- Job: carries a servo motor's rotor and drives the machine. 20,000 a year.
- Datum: mounting face; minus is toward the machine.
- Drive end: taper 1:10, 16 mm at -18, to -46; M10 x 1.25 to -58; Woodruff key 5 x 6.5 centred at -31, top 9.3 mm from the axis.
- Oil seal for 24 mm, -5 to 2.
- Front bearing 25 mm bore, 10 to 25, held by a 1.2 mm circlip. Rear bearing 17 mm bore, 194 to 206.
- Two rotor plates, pressed on together from the rear: bore 27 H6 at 36 to 42, bore 25 H6 at 152 to 158. Pole sheets between them, bore 32, must stay clear.
- Encoder coupling: 12 mm bore from 207.8, its first 9.5 mm free for the shaft; an M4 bolt's tip reaches 209.5.
- Parallel keys 4 mm wide, 90° anticlockwise from the Woodruff key as seen from the rear: 12 mm long from 36.5, 8 mm long from 208.3.
- Loads: 735 N radially at -46; 5.9 N m steady, 53 N m peak; 2000 rpm.

Bending is worst where the 16 mm neck meets its fillet: 735 N × 37 mm gives 68 MPa. A 3.5 mm radius eases the step. At the key seat the section is 14.7 mm with a slot 4.5 mm deep. The whole peak torque would put 85 MPa of shear on that section without the slot; with it, the peak is to be tested. C45 takes local hardening under the seal lip. The shaft is turned from bar and ground between centres.

Diameters fall toward the rear: 27 mm seat, 26 mm waist, 25 mm seat. Both plates therefore slide freely until the last few millimetres and press on in one stroke. The seats are 0.04 mm over the bores. The waist leaves 3 mm of air to the pole sheets.

A 31 mm collar from 25 to 36 stops both the front bearing and the front plate. The 12 mm stub is only 0.01 mm tight, enough to centre the coupling; the M4 bolt, with about 7 mm of thread, clamps it on the shoulder. Both parallel keys lie in one line.

CAD program (CadQuery, mm):

```python
"""Shaft."""

import math
import cadquery as cq

CORE_Z, CORE_L = 42, 110
REAR_Z = CORE_Z + CORE_L
REAR_L = 66
BACK_Z = REAR_Z + REAR_L
TAP_DRILL = {2: 1.6, 3: 2.5, 4: 3.3, 5: 4.2}
SEAL_D = 24
FRONT_BEARING, FRONT_BEARING_Z = (25, 33.6, 52, 15), 10  # 6205 N: bore, inner ring, outside, width
SHOULDER_Z = FRONT_BEARING_Z + FRONT_BEARING[3]
REAR_BEARING, REAR_BEARING_Z = (17, 24.4, 40, 12), 194  # 6203
POST_H = 11
PLATE_T = 6
PLATE_BORE, REAR_PLATE_BORE, PLATE_PRESS = 27, 25, 0.04  # H6/s5; each plate has a short seat of its own; both go on cold, in one stroke
TIP_Z = -58
TIP_D = 10
TAPER_Z, TAPER_L, TAPER_D, TAPER = -46, 28, 16, 0.1
NECK_Z, NECK_R = -5.5, 3.5
KEY_W, KEY_H, KEY_D, KEY_TOP = 5, 6.5, 16, 9.3
KEY_Z = -31
JOURNAL_Z, JOURNAL_FIT = 6, 0.01  # k5
CLIP_GROOVE = 23.9
CLIP_SLOT = 1.3
SHOULDER_D, WAIST_D, TAIL_D = 31, 26, 22
STUB_D, STUB_L, STUB_PRESS = 12, 9.5, 0.01  # a light fit that centres the sintered coupling; the encoder's bolt clamps it
STUB_THREAD, STUB_DRILLED = 11, 14  # M4
CENTRE_HOLE = 3.5
FEATHER_W = 4
FEATHER_IN = 2.5
FEATHER_ANGLE = 90
PACK_KEY_L, COUPLING_KEY_L = 12, 8
PACK_KEY_Z = CORE_Z - PLATE_T + 0.5 + PACK_KEY_L / 2
SPRING_T = 0.3
ENCODER_Z = BACK_Z + POST_H + SPRING_T
SPINDLE_COLLAR = -7.5
COUPLING_L = 14
COUPLING_Z = ENCODER_Z + SPINDLE_COLLAR - COUPLING_L
COUPLING_KEY_Z = COUPLING_Z + 0.5 + COUPLING_KEY_L / 2


def polar(r, angle):
    return r * math.cos(math.radians(angle)), r * math.sin(math.radians(angle))


def rise(length, angle):
    return length * math.tan(math.radians(angle))


def key_floor(d, z):
    """The floor of a parallel key's seat in a shaft; its x runs along the shaft."""
    return cq.Plane(origin=(*polar(d / 2 - FEATHER_IN, FEATHER_ANGLE), z), xDir=(0, 0, 1), normal=(*polar(1, FEATHER_ANGLE), 0))


def shaft_front():
    """Corners (r, z) from the tip to the shoulder."""
    small, journal = TAPER_D / 2 - TAPER * TAPER_L / 2, (FRONT_BEARING[0] + JOURNAL_FIT) / 2
    return [(TIP_D / 2 - 1, TIP_Z), (TIP_D / 2, TIP_Z + 1), (TIP_D / 2, TAPER_Z), (small - 0.3, TAPER_Z), (small + 0.3 * TAPER / 2, TAPER_Z + 0.3), (TAPER_D / 2, TAPER_Z + TAPER_L),
            (TAPER_D / 2, NECK_Z), (SEAL_D / 2 - 0.4, NECK_Z), (SEAL_D / 2, NECK_Z + 1.1), (SEAL_D / 2, JOURNAL_Z - 1), (journal, JOURNAL_Z),
            (journal, SHOULDER_Z), (SHOULDER_D / 2, SHOULDER_Z)]


def shaft_rear():
    """Corners (r, z) from the rear end to the shoulder."""
    seat, rear_seat = (PLATE_BORE + PLATE_PRESS) / 2, (REAR_PLATE_BORE + PLATE_PRESS) / 2
    journal, stub = (REAR_BEARING[0] + JOURNAL_FIT) / 2, (STUB_D + STUB_PRESS) / 2
    end, pack = COUPLING_Z + STUB_L, REAR_Z + PLATE_T
    return [(stub - 0.5, end), (stub, end - 0.5), (stub, COUPLING_Z), (journal - 0.5, COUPLING_Z), (journal, COUPLING_Z - 0.5), (journal, REAR_BEARING_Z), (TAIL_D / 2, REAR_BEARING_Z),
            (TAIL_D / 2, pack + 3), (rear_seat, pack), (rear_seat, REAR_Z - 1), (WAIST_D / 2, REAR_Z - 2),
            (WAIST_D / 2, CORE_Z + 2), (seat, CORE_Z), (seat, CORE_Z - PLATE_T), (SHOULDER_D / 2, CORE_Z - PLATE_T)]


KEY_CENTRE = KEY_TOP - KEY_H + KEY_D / 2
FEATHERS = ((PLATE_BORE, PACK_KEY_Z, PACK_KEY_L), (STUB_D, COUPLING_KEY_Z, COUPLING_KEY_L))  # shaft, middle, length

end = COUPLING_Z + STUB_L
neck = TAPER_D / 2 + 1
shaft = (
    cq.Workplane("XZ")
    .polyline([(0, TIP_Z + CENTRE_HOLE / 2 / rise(1, 30)), (CENTRE_HOLE / 2, TIP_Z), *shaft_front(), *shaft_rear()[::-1], (0, end)])
    .close()
    .revolve(360, (0, 0), (0, 1))
    .edges(cq.selectors.BoxSelector((-neck, -neck, NECK_Z - 0.5), (neck, neck, NECK_Z + 0.5), boundingbox=True))
    .fillet(NECK_R)
)

groove = FRONT_BEARING_Z - CLIP_SLOT
shaft = shaft.cut(cq.Workplane("XY", origin=(0, 0, groove)).circle(SHOULDER_D / 2).circle(CLIP_GROOVE / 2).extrude(CLIP_SLOT))

# for the encoder's bolt, with a centre at its mouth
tap = TAP_DRILL[4] / 2
bolt_hole = (
    cq.Workplane("XZ", origin=(0, 0, end))
    .polyline([(0, 0), (2.5, 0), (2, -0.5 / rise(1, 30)), (2, -STUB_THREAD), (tap, -STUB_THREAD), (tap, -STUB_DRILLED), (0, -STUB_DRILLED - rise(tap, 20))])
    .close()
    .revolve(360, (0, 0), (0, 1))
)
shaft = shaft.cut(bolt_hole)

# key seat
shaft = shaft.cut(cq.Workplane("XZ", origin=(KEY_CENTRE, 0, KEY_Z)).circle(KEY_D / 2).extrude(KEY_W / 2, both=True))

for diameter, z, length in FEATHERS:
    shaft = shaft.cut(cq.Workplane(key_floor(diameter, z)).slot2D(length, FEATHER_W).extrude(FEATHER_W))

result = shaft
```
